- Top lid of the tower on a clean-room robot's forearm. It keeps dust from the lift inside while extraction draws air down.
- Datum: centre of the tower, x along the forearm, z = 0 on a fixed top plate.
- The tower's sheet walls measure 118.4 × 80.4 mm outside, with corners R24.2. They end at z = −0.2.
- The top plate has M4 threads at x = −16 and 15, y = ±30, and an opening of 46 × 44 mm to be closed.
- A turning screw ends at z = −1.
- Free height above: 100 mm.
- It rides near the arm's tip, so it should be light. Fitters take it off by hand tool. 300 a year.

Nothing rises above z = 0, so the lid can be one flat sheet with no bends. It is laser-cut from 1.2 mm 5052, painted, and weighs about 29 g.

Its outline is that of the tower walls, 118.4 × 80.4 mm with R24.2 corners, so no ledge is left to collect dust. It rests on the top plate and clears the wall edges by 0.2 mm. The screws then pull it down on a solid face and do not buckle the walls. It covers the opening with a wide margin on all sides.

Four 4.5 mm holes match the threads. The screw heads stay on top, where a fitter reaches them; with 100 mm free there is no need to sink them into thin sheet.

The model, in OpenSCAD:

```openscad
// Tower cap. Here x starts at the elbow's axis, so the tower's centre lies at x = 261; z = 0 is on the top plate.

$fn = 96;

COVER_T = 1.2;
TOWER_BACK = 203;
TOWER_FRONT = 319;
TOWER_HALF = 39;
TOWER_R = 23;
CLEAR_M4 = 4.5;
TOWER_CAP_SCREWS = [for (x = [245, 276], side = [1, -1]) [x, side * 30]];
eps = 0.01;

module oblong(x0, x1, y0, y1, r) {
    hull()
        for (x = [x0 + r, x1 - r], y = [y0 + r, y1 - r])
            translate([x, y]) circle(r);
}

module tower_outline() {
    out = COVER_T;
    oblong(TOWER_BACK - out, TOWER_FRONT + out, -TOWER_HALF - out, TOWER_HALF + out, TOWER_R + out);
}

module tower_cap() {
    difference() {
        linear_extrude(COVER_T) tower_outline();
        for (p = TOWER_CAP_SCREWS)
            translate([p[0], p[1], -eps])
                cylinder(d = CLEAR_M4, h = COVER_T + 2 * eps);
    }
}

tower_cap();
```
